An air cylinder pushes seed trays along under a bridge. Its mounting block hangs below and in front of a slotted beam, and this part connects block and beam.

- Datum: the beam's front face (x = 0, the block lies towards -x) and the block's top (z = 0).
- Beam: 40 mm high, from z 4 to 44, with slots for M5 nuts at z 14 and 34.
- Block: 16 mm thick and 40 mm wide, with M5 threads in its top at x -24, 11 mm either side of its middle.
- The cylinder's axis is 29 mm below the block's top. It pushes back on the block with 57 N towards the beam, every two seconds or so.
- It must be possible to shift the cylinder along the beam.
- Quantity: 20 a year.

The block's top and the beam's face are square to each other, so a short piece of 40 x 40 x 4 aluminium angle joins them. It is sawn 40 mm long, the block's own width, and drilled. One leg lies on the block, the other stands against the beam.

The push acts 31 mm below the middle of the flat leg. Across the line of its two holes that gives 57 x 31 / (29 x 4² / 6) = 23 MPa, low enough for a load that repeats all season.

Two bolts, 9 mm either side of the middle, go into the lower slot. The push tries to lever the bracket off round the beam's lower edge, about 9 mm below them: 57 x 34 / 9 = 215 N, or some 110 N a bolt, which M5 slot nuts hold easily. Slackening these two lets the whole cylinder slide along the beam. All four holes are 5.5 mm.

The part in OpenSCAD (millimetres):

```openscad
// Index bracket.

$fn = 96;

CLEAR_5 = 5.5;
BEAM = 20;
INDEX_X = 138;
INDEX_Z = 199;
NOSE_X = 112;
NOSE_BLOCK = [16, 40, 42];
NOSE_BLOCK_TOP = 175;
NOSE_SCREW_Y = 11;
INDEX_BRACKET = [40, 40, 4, NOSE_BLOCK[1]];
INDEX_BOLT_Y = 9;

INDEX_BRACKET_X = INDEX_X - BEAM / 2;
NOSE_BLOCK_X = NOSE_X - NOSE_BLOCK[0] / 2;

eps = 0.01;

// A stock angle [leg, leg, wall, length] with its heel on the origin.
module angle_bar(size) {
    a = size[0];
    b = size[1];
    t = size[2];
    rotate([90, 0, 0])
        linear_extrude(size[3], center = true)
            polygon([[0, 0], [-a, 0], [-a, t], [-t, t], [-t, b], [0, b]]);
}

// A drilled hole, up from the origin through a wall of the given depth.
module hole(d, depth) {
    translate([0, 0, -eps])
        cylinder(d = d, h = depth + 2 * eps);
}

difference() {
    angle_bar(INDEX_BRACKET);

    for (s = [-1, 1]) {
        translate([0, s * INDEX_BOLT_Y, INDEX_Z - BEAM / 2 - NOSE_BLOCK_TOP])
            rotate([0, -90, 0])
                hole(CLEAR_5, INDEX_BRACKET[2]);

        translate([NOSE_BLOCK_X - INDEX_BRACKET_X, s * NOSE_SCREW_Y, 0])
            hole(CLEAR_5, INDEX_BRACKET[2]);
    }
}
```
